- This part shuts the mouth of a lined stator slot once the coils are in, so that no wire can reach the iron or the rotor.
- All radii are from the motor axis. The slot's inner shoulder is at 28.6 mm, with a 2.2 mm wide mouth in its middle.
- The liner's two edges start at radius 28.8 mm. Between its inner faces the slot is 5.8 mm wide there and 6.5 mm at radius 30.8 mm.
- The liner is 49 mm long and stands out 2 mm at each end of the core.
- It slides in lengthwise over the packed wires.
- Up to 140 °C, 200 V mains amplifier, varnished in place.
- Yearly need: 108,000.

A flat strip would close the mouth but leave a path for a wire past each edge of the liner. I fold the strip into a shallow U instead. Its back lies on the slot's shoulder across the 2.2 mm mouth, and its legs run out to radius 30.8 mm, 2 mm inside the liner.

The material is 0.25 mm PET laminate of class F, stiff enough to push in lengthwise. The blank is cut on a steel-rule die and both legs are folded hot over a form, with an inside radius of 0.5 mm.

The back is 5.7 mm wide, and the legs spread to 6.5 mm to follow the slot's walls, so they lie flat on the liner. At 49 mm it matches the liner's length, and the overlap continues past both ends of the core.

CAD program (build123d, mm):

```python
"""Slot wedge. A cap that shuts the liner's mouth."""

import math
from build123d import *

SHEET, FULL_SHEETS, END_SHEETS = 0.5, 82, 4
SLOTS = 18
TOOTH = 3.6
SLOT_TOP = 28.6
FILM, LINER_PAST, LINER_TOP = 0.25, 2, SLOT_TOP + 0.2
WEDGE_TO, WEDGE_BEND = LINER_TOP + 2, 0.5  # the wedge's legs lap 2 inside the liner
STAGGER = 0.11  # room round the liner for sheets that lie out of line; the varnish fills it
STACK = (FULL_SHEETS + 2 * END_SHEETS) * SHEET
LINER_LENGTH = STACK + 2 * LINER_PAST


def outline(corners, plane=Plane.XY):
    """A sketch through corners; a third number rounds that corner."""
    with BuildSketch(plane) as sketch:
        with BuildLine():
            Polyline(*[c[:2] for c in corners], close=True)
        make_face()
        for x, y, radius in [c for c in corners if len(c) == 3]:
            fillet(sketch.vertices().sort_by_distance((x, y, 0))[0], radius)
    return sketch.sketch


def slot_half_width(radius, inset=0):
    half = math.radians(180 / SLOTS)
    return radius * math.tan(half) - (TOOTH / 2 + inset) / math.cos(half)


def wedge_room(inside):
    """What the wedge's outer face encloses; with inside = FILM, its inner face."""
    back, bend, inset = SLOT_TOP + inside, WEDGE_BEND + FILM - inside, STAGGER + FILM + inside
    near, far = slot_half_width(back, inset), slot_half_width(WEDGE_TO, inset)
    return outline([(back, near, bend), (back, -near, bend), (WEDGE_TO, -far), (WEDGE_TO, far)])


with BuildPart() as wedge:
    extrude(wedge_room(0), LINER_LENGTH / 2, both=True)
    extrude(wedge_room(FILM), LINER_LENGTH / 2, both=True, mode=Mode.SUBTRACT)

result = wedge.part
```
